Two of these links, one 50 mm above the other, lead the hanger under a balance's pan straight up and down. Thin spring strips join each link to the hanger in front and to an aluminium frame behind.

Depths are from the front strip's bending line, heights from the strips' plane into the mechanism.
- Front: one strip, its M2.5 clamp screw 5 mm back. Rear: two strips, screws 53 mm back and 26 mm either side of the centreline; they bend 58 mm back.
- Each strip needs 2 mm free on either side of its bending line.
- A fixed plate lies 3.5 mm in.
- Fixed screw heads, up to 6 mm across, reach to 1.4 mm in at 12 mm back, 30 mm either side; and to 2.8 mm in on the centreline, 37 and 51 mm back.
- Load: 13 N at the front, lengthways or sideways.
- 10 to 30 °C. One design for both places: 6,000 a year.

The load can come sideways, so the link is a V: one point in front, two feet 52 mm apart behind. A sideways 13 N at the front then becomes a push and pull of 13 x 58 / 52 = 14.5 N in the rear strips, which they carry along their length. The 13 N itself also crosses them, 6.5 N each, in the plane of the strips, where they are stiff.

The V also keeps clear of the fixed screw heads. Two stand outside its narrow front, and two stand in its open middle. The arms are about 9 mm wide.

It is cut by laser from 3 mm aluminium sheet, then drilled and tapped. This thickness gives an M2.5 screw more than six turns of thread and leaves 0.5 mm to the fixed plate. Aluminium grows with the frame. A steel link would fall behind by 58 x 20 x 0.000012 = 0.014 mm over the 20 K range and push the hanger out of line.

The ends stop 2 mm short of each bending line, so the strips bend only in the gaps. The part is flat and symmetrical, so it can be turned over for the other place.

The part in build123d (millimetres):

```python
"""Parallel guide. The front strip bends at y = 14 and the rear strips at y = 72; z = 0 is the face on which the strips lie, and +z points into the mechanism."""

from math import radians, tan
from build123d import *

STRIP_PITCH = 10
HANGER_Y = 12
ANCHOR_Y = 74
ANCHOR_X = 26
TIP_NECK = HANGER_Y + 2
ROOT_NECK = ANCHOR_Y - 2
GUIDE_T = 3
HALF_PITCH = STRIP_PITCH / 2
ON_END = (Align.CENTER, Align.CENTER, Align.MIN)
CUT = Mode.SUBTRACT


def pins(places, d, z0, z1, draft=0.0, mode=Mode.ADD, plane=Plane.XY):
    """Round bosses or holes that narrow by their draft from z0 to z1."""
    tip, start = d / 2 - abs(z1 - z0) * tan(radians(draft)), plane.offset(z0)
    turn = (0, 0, 0) if z1 > z0 else (180, 0, 0)
    with Locations(*[start * Pos(x, y) for x, y in places]):
        if draft:
            Cone(d / 2, tip, abs(z1 - z0), rotation=turn, align=ON_END, mode=mode)
        else:
            Cylinder(d / 2, abs(z1 - z0), rotation=turn, align=ON_END, mode=mode)


def both_sides(half):
    return [*half, *[(-x, y) for x, y in reversed(half)]]


GUIDE_HOLES = [(0, TIP_NECK + HALF_PITCH)] + [(s * ANCHOR_X, ROOT_NECK - HALF_PITCH) for s in (-1, 1)]


def guide_plan():
    tip, root = TIP_NECK + 2, ROOT_NECK - 2
    half = [(4.5, tip), (ANCHOR_X + 4.5, root - 8), (ANCHOR_X + 4.5, root), (ANCHOR_X - 4.5, root), (ANCHOR_X - 4.5, root - 6)]
    with BuildSketch() as plan:
        Polygon(*half, (0, tip + 11), *both_sides(half)[len(half):], align=None)
        fillet(plan.vertices(), 1.5)
    return plan.sketch


with BuildPart() as guide:
    extrude(guide_plan(), GUIDE_T, dir=(0, 0, 1))
    pins(GUIDE_HOLES, 2.5, 0, GUIDE_T, mode=CUT)

result = guide.part
```
